Right-hand side of a portable tool chest, including the post beside the drawers and the seat for the lid's edge.

- Datum: x from the chest's centre, y rearward from mid-depth, z up from the bench.
- Outer faces: x = 260, y = ±109.
- The shut lid is flush with x = 260. Its lower edge fills x = 257.2 to 259.3 and lands at z = 190. Dust and splashes must stay out.
- The drawer opening ends at x = 239, where an inner wall stands. Once that is in, joints to bottom and back can be reached only from the drawer side.
- Bottom panel: underside at z = 0.7. Back panel: outer face at y = 108.3.
- The front panel's own lid seat runs along the front as far as x = 252.5; its rim stands at y = -101.8 to -101.1.
- A lid stay runs inside x = 252.8 on a rivet with a 3 mm shank, at y = 2, z = 196.5.
- Carries up to 165 N when the chest is lifted.
- 50,000 a year, for damp places.

The lid needs a seat and a barrier against dust, and a stepped edge gives both, save at its ends. The sheet turns in at z = 190 as a 6.5 mm ledge, then rises 15 mm as a rim inside the lid. The rim's edge is hemmed to 2.1 mm, safe for hands, and clears the lid by 2.3 mm. It is cut away at the front corner for the front panel's seat. The ledge runs on flat there to x = 252.8, parted from the rim by a 1 mm relief slit. Cut back with the rim, to x = 255.6, it would leave a hole 3.1 mm wide into the chest beside that seat, and dust and splashes could get in. That slit, the 0.3 mm gap left beside the front panel's seat and rim, and the slits of up to 2.5 mm at the ledge's front and rear ends are filled with seam sealer after welding, before coating. The sealer is a non-sag grade that withstands the coating oven, and it is wiped flush with the ledge, so that the lid still lands at z = 190.

The front flange is the post, 21 mm wide. Bottom and rear flanges run in to x = 225, 14 mm past the inner wall, so a welding gun reaches them from the drawer side.

A 3.2 mm hole in the rim takes the stay's rivet.

Material is DC01, 0.7 mm, which the folds on every side stiffen. A progressive die forms rim and bottom flange; the post and rear flange follow on the brake. The part is powder coated after welding.

The model, in CadQuery:

```python
"""Right end. End with its front upright and the stepped, hemmed rim. Its bottom and rear flanges reach past the inner wall,
so that they are spot welded from the drawer bay."""

import cadquery as cq

X, Y = 260, 109                                   # half width, half depth
SEAM, TOP = 190, 240                              # heights of the lid's seam and top
OPENING = 239
T = 0.7                                           # panel sheet, and the inside radius of its bends
FACE = Y - T                                      # front and back panels lie behind this part's flanges
CORNER = 2
RELIEF = 1                                        # slit between the rim and the ledge's flat end
LAP = 14
LEDGE, RIM = 6.5, 15                              # stepped rim under the lid
HEM, HEM_LEG = 3 * T, 4.4                         # open hems
HINGE_GAP = 2.5
STAY_X = X - LEDGE - T
STAY_PIN = (0, 2, 196.5)
STUD_SHANK = 3

BEND = 2 * T                                      # outside radius of the bends
HEM_X = STAY_X + HEM                              # outer face of the hem's leg
HEM_Z = SEAM + RIM - HEM / 2                      # centre of the hem's bend

# Wall with its front and rear flanges
wall = (
    cq.Workplane("XY", origin=(0, 0, CORNER))
    .moveTo(OPENING, -Y)
    .lineTo(X - BEND, -Y)
    .tangentArcPoint((BEND, BEND))
    .lineTo(X, Y - BEND)
    .tangentArcPoint((-BEND, BEND))
    .lineTo(OPENING - LAP, Y)
    .lineTo(OPENING - LAP, FACE)
    .lineTo(X - BEND, FACE)
    .tangentArcPoint((T, -T))
    .lineTo(X - T, BEND - Y)
    .tangentArcPoint((-T, -T))
    .lineTo(OPENING, -FACE)
    .close()
    .extrude(SEAM - HINGE_GAP - CORNER)
)

# Hemmed rim, ledge, wall and bottom flange
rim = (
    cq.Workplane("XZ", origin=(0, Y - CORNER, 0))
    .moveTo(HEM_X, SEAM + RIM - HEM_LEG)
    .lineTo(HEM_X, HEM_Z)
    .tangentArcPoint((-HEM, 0))
    .lineTo(STAY_X, SEAM - T + BEND)
    .tangentArcPoint((BEND, -BEND))
    .lineTo(X - BEND, SEAM - T)
    .tangentArcPoint((T, -T))
    .lineTo(X - T, BEND)
    .tangentArcPoint((-T, -T))
    .lineTo(OPENING - LAP, T)
    .lineTo(OPENING - LAP, 0)
    .lineTo(X - BEND, 0)
    .tangentArcPoint((BEND, BEND))
    .lineTo(X, SEAM - BEND)
    .tangentArcPoint((-BEND, BEND))
    .lineTo(STAY_X + BEND, SEAM)
    .tangentArcPoint((-T, T))
    .lineTo(STAY_X + T, HEM_Z)
    .tangentArcPoint((HEM - 2 * T, 0))
    .lineTo(HEM_X - T, SEAM + RIM - HEM_LEG)
    .close()
    .extrude(2 * (Y - CORNER))
)

upright = cq.Workplane("XY", origin=(OPENING, -Y, 0)).box(X - CORNER - OPENING, T, SEAM, centered=False)
notch = cq.Workplane("XY", origin=(OPENING, -FACE, SEAM - T)).box(
    X - LEDGE + HEM - OPENING, LEDGE, TOP - SEAM + T, centered=False
)
# The ledge runs on flat beside the front panel's seat; the slits round it are filled with seam sealer after welding
ledge_end = cq.Workplane("XY", origin=(STAY_X, CORNER - Y, SEAM - T)).box(
    X - LEDGE + HEM - STAY_X, Y - CORNER - FACE + LEDGE - RELIEF, T, centered=False
)
stud_hole = cq.Workplane("YZ", origin=(STAY_X, STAY_PIN[1], STAY_PIN[2])).circle(STUD_SHANK / 2 + 0.1).extrude(T)

result = wall.union(rim).union(upright).cut(notch).union(ledge_end).cut(stud_hole)
```
